- Two of these close one end of a split tube furnace, one above and one below a 76.1 mm tube. That makes 50 a year.
- Datum: the tube's axis, in the split plane, and the end face of the furnace lining.
- Each half of the case is 240 mm wide and 120 mm deep inside, and leaves 40 mm of length beyond the lining. Its inside corners have a 1.5 mm radius.
- Four ceramic rods, 6 mm thick and 900 mm long, carry the heating coil through the 860 mm lining. They lie 52 mm from the axis, at 22.5° and 67.5° to each side of vertical. They are fixed at this end; the far end takes 17 mm of each and lets it grow.
- Each rod with its share of coil weighs 0.22 kg.
- 4.8 mm tapping screws pass through into the lining at 70 mm sideways and 98 mm from the split, and at 103 and 50 mm.
- The inner face sees 700 °C, over a pocket 140 × 59 mm.

This end has to stop heat and hold four rods, with no wires to let out. I rout it from 40 mm ceramic fibre board, so the board's own thickness fills the space and only the outline and holes are cut.

- **Tube seat:** a half round of 76.1 mm, so that the two plugs close round the tube.
- **Rod seats:** four blind holes of 6.1 mm, 23 mm deep. That is the 900 mm rod less 860 mm of lining and 17 mm at the far end. Each seat carries about 1 N. Some 15 mm of board stays behind the hole, so no rod end shows outside.
- **Heat:** the pocket less the tube is about 0.006 m². At 0.09 W/m K it passes 0.09 × 0.006 × 620 / 0.04 = 8 W.
- **Screws:** four 3.8 mm pilots go right through.
- **Edges:** the outer corners are chamfered by 2 mm to clear the case's bends.

CAD program (CadQuery, mm):

```python
"""Blind plug."""

from math import cos, radians, sin
import cadquery as cq

PYRO_D = 76.1
LINING_W = 240
PLUG_T = 40
ELEMENT_R = 52
ELEMENT_ANGLES = (-67.5, -22.5, 22.5, 67.5)
COIL_ROD_D = 6
COIL_ROD_SEAT = 23
LINING_PILOT = 3.8
LINING_SCREW_AT = (70, -98)
GUARD_SCREW_AT = (103, -50)


def pair(x, y=0):
    return [(-x, y), (x, y)]


ELEMENT_LEGS = [(ELEMENT_R * sin(radians(a)), -ELEMENT_R * cos(radians(a))) for a in ELEMENT_ANGLES]
LINING_SCREWS = [*pair(*LINING_SCREW_AT), *pair(*GUARD_SCREW_AT)]
LINING_CHAMFER = 2
COIL_ROD_FREE = COIL_ROD_D + 0.1  # a rod is set in the blind plug with alumina cement, and grows by 5 into the other plug


def fibre_block(length):
    side = LINING_W / 2
    return (
        cq.Workplane("XY", origin=(0, 0, -side))
        .box(length, LINING_W, side, centered=(True, True, False))
        .edges("|X and <Z")
        .chamfer(LINING_CHAMFER)
    )


def drill_blind(body, d, starts, face, depth):
    """Blind holes from x = face toward -x, which end in the drill's point."""
    r, end = d / 2, face - depth
    hole = (
        cq.Workplane("XY")
        .polyline([(face, 0), (face, r), (end, r), (end - 0.6 * r, 0)])
        .close()
        .revolve(360, (0, 0, 0), (1, 0, 0))
    )
    for y, z in starts:
        body = body.cut(hole.translate((0, y, z)))
    return body


def fibre_plug():
    """The lower plug. Its origin is on the tube's axis, in the middle of the thickness; the face toward +x, at x = 20, lies on the lining's end and carries the coil's rods."""
    half = PLUG_T / 2
    bore = cq.Workplane("YZ").circle(PYRO_D / 2).extrude(half, both=True)
    pilots = cq.Workplane("YZ").pushPoints(LINING_SCREWS).circle(LINING_PILOT / 2).extrude(half, both=True)
    body = fibre_block(PLUG_T).cut(bore).cut(pilots)
    return drill_blind(body, COIL_ROD_FREE, ELEMENT_LEGS, half, COIL_ROD_SEAT)


result = fibre_plug()
```
